Design the tub that carries a pool cleaner; 20,000 a year. Datum: machine centre, x across, y along (front minus), z up from the pool floor, mm.
- Side frames on x ±147, fixed at (y, z) ±56, 124 and ±86, 36.
- Motor block on z 23, x −134 to 143, y ±54.2 over its screw ears, fixed at (0, ±49). Its pan's wall, x −118.9 to 127.9 and y ±39.9 at the foot, is to be located. Its 23 mm coupling leaves left at z 58.5.
- Duct foot on z 23, back to y −58; slot 220 × 20 at y −70; fixed at (±117.8, −73).
- Base plate and cover tongues against z 19.7 at (±133, ±86).
- Drain flaps hang at (±60, 63).
- Filter hood, 294 × 282, on z 134; fixed at (±85, ±149).
- Shell seats (±100, ±149, 214).
- End trims (±50, ±173, 143).
- Cable clip (117 and 141, 151, 143).
- Rollers, 96 across, at y ±157.5, z 48.

Loads: 0.1 bar suction inside; 210 N lift through the shell seats. Chlorinated water.

Suction decides the floor. Over about 286 × 192 mm, 0.1 bar lifts it with 550 N, so two ribs 2.8 mm thick and 30 mm high cross it. They stand in the narrow gaps beside the motor block, and the front one backs the duct's foot.

Glass-filled polypropylene is stiff and hardly takes up water. One injection moulding forms the tub, both end decks and all the bosses; a slide draws each side wall.

The walls are about 3 mm. The tub is about 200 mm long below, to clear the rollers, and steps out over them to 280 mm.

The shell seats top four posts, 14.6 mm across at the foot and cored from below, so that thick plastic doesn't sink. Each carries about 53 N of the lift. A 4 mm lip on the deck stands inside the hood's foot and holds it against the suction. The coupling passes a 25 mm hole, with 1 mm all round.

The model, in CadQuery:

```python
"""Chassis."""

import math
import cadquery as cq

WALL = 3.0
DRAFT, FINE_DRAFT = 1.0, 0.6  # walls; ribs, bores and seats
BOSS_D, PILOT_D, CLEAR_D = 8.4, 3.2, 4.4  # for 3.9 mm thread-forming screws
POST_D = 14.6
POST_BORE = 9.8
POST_END = 2.5
TRACK_PITCH = 11.25
BASE_TEETH = 28
SLOPE_TEETH = 17
AXLE_Y, AXLE_Z = BASE_TEETH * TRACK_PITCH / 2, 48.0
SLOPE = math.acos(BASE_TEETH / 2 / SLOPE_TEETH)
UPPER_Z = AXLE_Z + AXLE_Y * math.tan(SLOPE)
FRAME_X = 147.0
FRAME_RIM_X = 160.0
FRAME_SCREWS = [(y * s, z) for y, z in ((56, 124), (86, 36)) for s in (1, -1)]
MODULE = 2.0
PINION_TEETH = 18
IDLER_TEETH = 24
GEAR_TEETH = 32
IDLER_Z = UPPER_Z - MODULE * (GEAR_TEETH + IDLER_TEETH) / 2
PINION_Z = IDLER_Z - MODULE * (IDLER_TEETH + PINION_TEETH) / 2
STEM_D = 23.0
SHELL_Z = 131.0
DECK_Z = SHELL_Z + WALL
SHELL_END = (380, [(196, 100), (192.5, 163)])  # plan radius, profile
SHELL_CORNER = (120, [(175, 127), (130, 188)], 5.0)  # the corner facets: height, line, lean in degrees
SHELL_SCREWS, SHELL_SEAT_Z = [(x, y) for x in (-100, 100) for y in (-149, 149)], 214.0
TRIM_SINK = 2.6
TRIM_SCREWS = [(x, y) for x in (-50, 50) for y in (-173, 173)]
TRIM_TAB_Z = 143.0
CABLE_X = 129.0
CABLE_Z = DECK_Z + 7
CLIP_Y, CLIP_Z, CLIP_W, CLIP_REACH = 151.0, 143.0, 9.4, 12.0
CLIP_SCREWS = [(CABLE_X + s * CLIP_REACH, CLIP_Y) for s in (1, -1)]
TONGUE_Z = (17.7, 19.7)  # the cover's tongues, under the base plate's screws
HOOD_Y = (141.2, 131.0)
HOOD_LIP = (145.7, 139.05, 4.0)  # the chassis' lip inside its foot: x, y and height
INLET_W, INLET_Y, INLET_L = 220.0, -70.0, 20.0
DUCT_SCREWS = [(x, INLET_Y - 3) for x in (-117.8, 117.8)]
FLOOR_Z, BASE_Z = 20.0, 10.0
CHASSIS_SECTION = [(99, FLOOR_Z, 8), (101, 89.6, 57), (140, 102.2, 4), (141, 150)]
GUARD_RIBS_X, GUARD_RIB = (-85, 0, 85), [(139, 132), (139, 114), (153, 112, 12), (166, 101.5, 4), (168, 132)]
FLOOR_RIB_X, FLOOR_RIB_Y, FLOOR_RIB_H, FLOOR_RIB_R = 139.0, (55.1, 57.9), 30.0, 1.0  # half length; from y, to y; height; root radius
BASE_SCREW_X, BASE_SCREW_Y = 133.0, 86.0
BASE_SCREWS = [(s * BASE_SCREW_X, t * BASE_SCREW_Y) for s in (-1, 1) for t in (-1, 1)]
HOOD_SCREWS = [(x, y) for x in GUARD_RIBS_X[::2] for y in (-149, 149)]
DRAINS_X = (-60, 60)
DRAIN = (48.0, 72.0, 86.0)
DRAIN_PEG_Y = 63.0
PEG_D = 3.4
BLOCK_PLAN = [(-121, -42, 10), (130, -42, 10), (130, 42, 10), (-121, 42, 10)]
PAN_Z = FLOOR_Z + WALL
MOUNT_SCREWS = [(0, -49), (0, 49)]
PAN_INSET = 2.0
FENCES_X = (-65, 70)
FENCE = (30.0, 3.2, 5.5)
SIDE, END = "YZ", "XZ"  # sketch planes: (y, z) drawn along +x, and (x, z) drawn along -y


def slope(degrees):
    return math.tan(math.radians(degrees))


def mirrored(half):
    """A whole outline from its right half."""
    return [*half, *((-c[0], *c[1:]) for c in reversed(half) if c[0])]


def rectangle(u0, u1, v0, v1, radius=0):
    return [(u0, v0, radius), (u1, v0, radius), (u1, v1, radius), (u0, v1, radius)]


def sketch(corners, inset=0.0):
    """The wire of an outline, set in by inset; a radius that doesn't fit is made smaller."""
    points = [cq.Vector(c[0], c[1], 0) for c in corners]
    count = len(points)
    hand = math.copysign(1, sum(points[k - 1].cross(points[k]).z for k in range(count)))
    ways = [(points[(k + 1) % count] - points[k]).normalized() for k in range(count)]
    turns = [math.atan2(ways[k - 1].cross(ways[k]).z, ways[k - 1].dot(ways[k])) for k in range(count)]
    points = [p + cq.Vector(0, 0, hand).cross(ways[k - 1] + ways[k]) * (inset / (1 + math.cos(turns[k]))) for k, p in enumerate(points)]
    radii = [max(c[2] - inset * math.copysign(1, hand * t), 0.3) if len(c) > 2 and c[2] and abs(t) > 1e-4 else 0 for c, t in zip(corners, turns)]
    wanted = [r * math.tan(abs(t) / 2) for r, t in zip(radii, turns)]
    fits = [min(1, 0.99 * (points[(k + 1) % count] - points[k]).Length / (wanted[k] + wanted[(k + 1) % count] + 1e-9)) for k in range(count)]
    legs = [w * min(fits[k - 1], fits[k]) for k, w in enumerate(wanted)]
    edges = []
    for k, p in enumerate(points):
        if legs[k]:
            edges.append(cq.Edge.makeTangentArc(p - ways[k - 1] * legs[k], ways[k - 1], p + ways[k] * legs[k]))
        edges.append(cq.Edge.makeLine(p + ways[k] * legs[k], points[(k + 1) % count] - ways[k] * legs[(k + 1) % count]))
    return cq.Wire.assembleEdges(edges)


def prism(corners, start, end, draft=0.0, plane="XY", inset=0.0):
    """An outline drawn from start to end along the plane's normal; it narrows toward end by draft."""
    first = sketch(corners, inset).moved(cq.Location(cq.Vector(0, 0, start)))
    if draft:
        last = sketch(corners, inset + abs(end - start) * slope(draft)).moved(cq.Location(cq.Vector(0, 0, end)))
        body = cq.Solid.makeLoft([first, last], True)
    else:
        body = cq.Solid.extrudeLinear(cq.Face.makeFromWires(first), cq.Vector(0, 0, end - start))
    return cq.Workplane(obj=body.moved(cq.Location(cq.Plane.named(plane))))


def rods(places, d, start, end, draft=0.0, plane="XY"):
    """Cylinders, d across at start, that narrow toward end by draft."""
    length = abs(end - start)
    foot, way = cq.Vector(0, 0, start), cq.Vector(0, 0, math.copysign(1, end - start))
    if draft:
        rod = cq.Solid.makeCone(d / 2, d / 2 - length * slope(draft), length, foot, way)
    else:
        rod = cq.Solid.makeCylinder(d / 2, length, foot, way)
    return cq.Workplane(plane).pushPoints(places).eachpoint(lambda at: rod.moved(at), True)


def block(x0, x1, y0, y1, z0, z1):
    return prism(rectangle(x0, x1, y0, y1), z0, z1)


def half_turn(body):
    return body.rotate((0, 0, 0), (0, 0, 1), 180)


def end_deck():
    """The deck that closes the shell's bowed end, with its corner facets."""
    inset = WALL + TRIM_SINK + 0.4
    radius, profile = SHELL_END
    centre = profile[0][0] - radius
    outline = [(centre + 50, profile[0][1]), *profile, (centre + 50, profile[-1][1])]
    face = cq.Face.makeFromWires(sketch(outline, inset)).moved(cq.Location(cq.Plane.named(SIDE)))
    bow = cq.Solid.revolve(face, 160, cq.Vector(0, centre, 0), cq.Vector(0, centre, 1))
    height, (a, b), lean = SHELL_CORNER
    corner = prism([(a[0] + 20, a[1] - 27), (b[0] - 20, b[1] + 27), (240, 240)], height - 15, 256, -lean, inset=15 * slope(lean) - inset)
    return (
        cq.Workplane(obj=bow)
        .rotate((0, centre, 0), (0, centre, 1), -80)
        .intersect(block(-FRAME_X, FRAME_X, 125, 200, SHELL_Z, DECK_Z))
        .cut(corner)
        .cut(corner.mirror("YZ"))
    )


def cable_arch(grow=0.0):
    """The section of the cable's sleeve where it lies on the deck."""
    half = CABLE_Z - DECK_Z + grow
    return [(CABLE_X + u, *rest) for u, *rest in mirrored([(half + 0.2, DECK_Z), (half - 0.1, CABLE_Z + half, half - 0.1)])]


def hood_lip():
    """The chassis' lip."""
    x, y, height = HOOD_LIP
    return prism(rectangle(-x, x, -y, y), DECK_Z, DECK_Z + height, 4)


def cable_notch():
    return prism(cable_arch(-0.2), -130, -HOOD_Y[0] - 1, plane=END)


def chassis_room():
    room = prism(mirrored(CHASSIS_SECTION), -150, 150, plane=SIDE, inset=WALL)
    return room.intersect(prism(rectangle(3.8 - FRAME_X, FRAME_X - 3.8, -160, 160), PAN_Z - 1, 151, -FINE_DRAFT))


def pan_fences():
    """They lead the motor block onto its place, in line with the pinion, and take its shocks."""
    (length, thickness, height), ((x0, y, _), (x1, *_)) = FENCE, (BLOCK_PLAN[3], BLOCK_PLAN[1])
    near = PAN_INSET - 0.05
    far = near - thickness
    plans = [*(rectangle(x - length / 2, x + length / 2, s * (y - near), s * (y - far)) for x in FENCES_X for s in (1, -1)),
             rectangle(x0 + near, x0 + far, -length / 2, length / 2), rectangle(x1 - near, x1 - far, -length / 2, length / 2)]
    lead_in = prism(BLOCK_PLAN, PAN_Z + height - 2, PAN_Z + height, -30, inset=near)
    return [prism(plan, PAN_Z, PAN_Z + height, DRAFT).cut(lead_in) for plan in plans]


def floor_ribs():
    """They hold the floor against the pump's suction, and the front one backs the duct's foot; water drains round their ends."""
    rib = prism(rectangle(-FLOOR_RIB_X, FLOOR_RIB_X, *FLOOR_RIB_Y), PAN_Z, PAN_Z + FLOOR_RIB_H, FINE_DRAFT)
    return [rib, half_turn(rib)]


drain_w, drain_y0, drain_y1 = DRAIN
inlet = rectangle(-INLET_W / 2, INLET_W / 2, INLET_Y - INLET_L / 2, INLET_Y + INLET_L / 2, 1)

chassis = prism(mirrored(CHASSIS_SECTION), -FRAME_X, FRAME_X, plane=SIDE)
chassis = chassis.intersect(block(-FRAME_X, FRAME_X, -200, 200, 0, DECK_Z))

# Decks close the shell's ends from below; three ribs under each guard the roller
deck = end_deck()
for x in GUARD_RIBS_X:
    rib = prism(GUARD_RIB, x - 2, x + 2, plane=SIDE)
    deck = deck.union(rib.intersect(prism(rectangle(x - 1.4, x + 1.4, 130, 180), SHELL_Z + 1, 100, FINE_DRAFT)))
chassis = (
    chassis.union(deck)
    .union(half_turn(deck))
    .union(hood_lip().cut(cable_notch()))
    .cut(chassis_room())
)

# Inside and underneath
chassis = (
    chassis.union(rods(SHELL_SCREWS, POST_D, DECK_Z, SHELL_SEAT_Z - 12.5, 1.2))
    .union(rods(SHELL_SCREWS, BOSS_D + 0.4, SHELL_SEAT_Z - 13, SHELL_SEAT_Z, DRAFT))
)
for x, y in CLIP_SCREWS:
    chassis = chassis.union(prism(rectangle(x - 4.5, x + 4.5, y - CLIP_W / 2, y + CLIP_W / 2, 2.5), DECK_Z, CLIP_Z, DRAFT))
cable_rib = prism([(139, 132), (139, 114), (162, 130), (162, 132)], CABLE_X - 2, CABLE_X + 2, plane=SIDE)
chassis = chassis.union(
    cable_rib.intersect(prism(rectangle(CABLE_X - 1.3, CABLE_X + 1.3, 130, 180), SHELL_Z + 1, 100, FINE_DRAFT))
)
for body in [*pan_fences(), *floor_ribs()]:
    chassis = chassis.union(body)
roots = cq.selectors.BoxSelector((-1, -FLOOR_RIB_Y[0] - 1, PAN_Z - 0.1), (1, FLOOR_RIB_Y[1] + 1, PAN_Z + 0.1))
chassis = chassis.edges("|X").edges(roots).fillet(FLOOR_RIB_R)  # the duct's foot stands in the foremost corner
for side in (1, -1):
    chassis = (
        chassis.union(rods(FRAME_SCREWS, BOSS_D + 0.4, side * FRAME_X, side * (FRAME_RIM_X - POST_END), DRAFT, SIDE))
        .cut(rods(FRAME_SCREWS, PILOT_D, side * (FRAME_RIM_X - POST_END), side * (FRAME_X - 1), FINE_DRAFT, SIDE))
    )
drain_pegs = [(x + step, DRAIN_PEG_Y) for x in DRAINS_X for step in (-20, 0, 20)]
chassis = (
    chassis.union(rods(TRIM_SCREWS, BOSS_D + 0.4, DECK_Z, TRIM_TAB_Z, DRAFT))
    .union(rods(HOOD_SCREWS, BOSS_D + 0.4, SHELL_Z, SHELL_Z - 10.5, DRAFT))
    .union(rods(BASE_SCREWS, BOSS_D + 0.4, PAN_Z, PAN_Z + 9, DRAFT))
    .union(rods(BASE_SCREWS, BOSS_D + 0.4, FLOOR_Z, TONGUE_Z[1], DRAFT))
    .union(rods(DUCT_SCREWS, BOSS_D + 0.4, FLOOR_Z, BASE_Z + WALL + 0.2, DRAFT))
    .union(rods(drain_pegs, PEG_D, FLOOR_Z, FLOOR_Z - 4, DRAFT))
    .union(prism(inlet, FLOOR_Z, BASE_Z + 1, DRAFT, inset=-2.6))
    .cut(prism(inlet, PAN_Z + 1, BASE_Z, FINE_DRAFT))
)
for x in DRAINS_X:
    chassis = chassis.cut(prism(rectangle(x - drain_w / 2, x + drain_w / 2, drain_y0, drain_y1, 4), FLOOR_Z - 1, PAN_Z + 1))
chassis = (
    chassis.cut(rods(SHELL_SCREWS, POST_BORE, SHELL_Z, SHELL_SEAT_Z - 15, 1.2))
    .cut(rods(SHELL_SCREWS, PILOT_D, SHELL_SEAT_Z, SHELL_SEAT_Z - 16, FINE_DRAFT))
    .cut(rods(CLIP_SCREWS, PILOT_D, CLIP_Z, SHELL_Z - 1, FINE_DRAFT))
    .cut(rods(TRIM_SCREWS, PILOT_D, TRIM_TAB_Z, SHELL_Z - 1, FINE_DRAFT))
    .cut(rods(HOOD_SCREWS, PILOT_D, DECK_Z, DECK_Z - 11.5, FINE_DRAFT))
    .cut(rods(BASE_SCREWS, PILOT_D, PAN_Z + 9, BASE_Z, FINE_DRAFT))
    .cut(rods(DUCT_SCREWS, PILOT_D, BASE_Z + WALL, PAN_Z + 1, FINE_DRAFT))
    .cut(rods(MOUNT_SCREWS, CLEAR_D, FLOOR_Z - 1, PAN_Z + 1))
    .cut(rods([(0, PINION_Z)], STEM_D + 2, 6 - FRAME_X, -FRAME_X, plane=SIDE))
)

result = chassis
```
